- Two of these join a jug's swinging handle to its thin steel top; 200,000 a year.
- Datum: the jug's axis, with z = 0 at the underside of the top, which is 0.61 mm thick.
- The underside is flat and free from radius 53 to 71.7.
- The piece comes up through a slot 16.3 mm long, from 66.5 to 69.4 mm from the axis. The slot sits in a boss raised 0.8 mm, and solder must be able to close it.
- The handle's pivot axis is radial, at z = 12.1. A rivet tail of 4 mm passes through, and a spring washer 15 mm across bears on a flat face 67.5 mm from the axis.
- Load: 100 N upward, acting 65.4 mm from the axis. The thin top must not tear or dent.
- Rain and spilt drink.

A 0.61 mm sheet can't take 100 N at one spot, so the load needs spreading. The ear is one stamping in 1.71 mm S355 steel: an upright blade on a foot that lies under the top. The foot spans 80 degrees of arc from radius 53 to 71.5, about 89 mm wide. A lift presses it against the sheet, and spot welds hold it in place.

The blade is 16 mm wide with a round end and a 4.3 mm hole. The pull acts 3.0 mm from its mid-plane, so at the hole it sees 300 N mm / 5.7 mm³ = 53 MPa in bending, plus 5 MPa in tension. I estimate about 180 MPa at worst in the whole piece, against a yield of 355 MPa; a pull test should confirm it.

The bend's inside radius is 2.6 mm, 1.5 thicknesses, so that S355 doesn't crack. Round-ended reliefs, 3 mm wide, separate the bend from the foot.

Bare S355 rusts in rain and spilt drink, so the ear is painted once it has been welded and soldered to the top.

The part in CadQuery (millimetres):

```python
"""Ear."""

from math import cos, radians, sin

import cadquery as cq

sheet = 0.61  # thickness of the jug's top
deck_z = 207.5
pivot_z, ear_x = 219, 67.5
strip_w = 16
ear_t = 1.71
foot_r, foot_bore_r, foot_angle, toe_radius = 71.5, 53, 40, 3  # the ear's foot spreads the load under the deck
ear_radius = 2.6
relief_w = 3
ear_hole_d = 4.3
ear_z = deck_z - sheet
ear_h = pivot_z - ear_z
relief_x = ear_x - ear_radius - relief_w / 4


def ear_foot():
    c, s = cos(radians(foot_angle)), sin(radians(foot_angle))
    return (
        cq.Workplane("XY")
        .moveTo(foot_bore_r * c, -foot_bore_r * s)
        .lineTo(foot_r * c, -foot_r * s)
        .threePointArc((foot_r, 0), (foot_r * c, foot_r * s))
        .lineTo(foot_bore_r * c, foot_bore_r * s)
        .threePointArc((foot_bore_r, 0), (foot_bore_r * c, -foot_bore_r * s))
        .close()
        .extrude(-ear_t)
        .edges("|Z")
        .fillet(toe_radius)
    )


relief_y = (strip_w + relief_w) / 2
relief = (
    cq.Workplane("XY", origin=(relief_x, 0, -ear_t))
    .box(foot_r, strip_w + 2 * relief_w, ear_t, centered=(False, True, False))
    .pushPoints([(0, -relief_y), (0, relief_y)])
    .circle(relief_w / 2)
    .extrude(ear_t)
)

strip = (
    cq.Workplane("XZ")
    .moveTo(relief_x, 0)
    .lineTo(ear_x - ear_radius, 0)
    .tangentArcPoint((ear_x, ear_radius), relative=False)
    .lineTo(ear_x, ear_h)
    .lineTo(ear_x + ear_t, ear_h)
    .lineTo(ear_x + ear_t, ear_radius)
    .tangentArcPoint((ear_x - ear_radius, -ear_t), relative=False)
    .lineTo(relief_x, -ear_t)
    .close()
    .extrude(strip_w / 2, both=True)
)

eye = cq.Workplane("YZ", origin=(ear_x, 0, ear_h))

ear = (
    ear_foot()
    .cut(relief)
    .union(strip)
    .union(eye.circle(strip_w / 2).extrude(ear_t))
    .cut(eye.circle(ear_hole_d / 2).extrude(ear_t))
)

result = ear
```
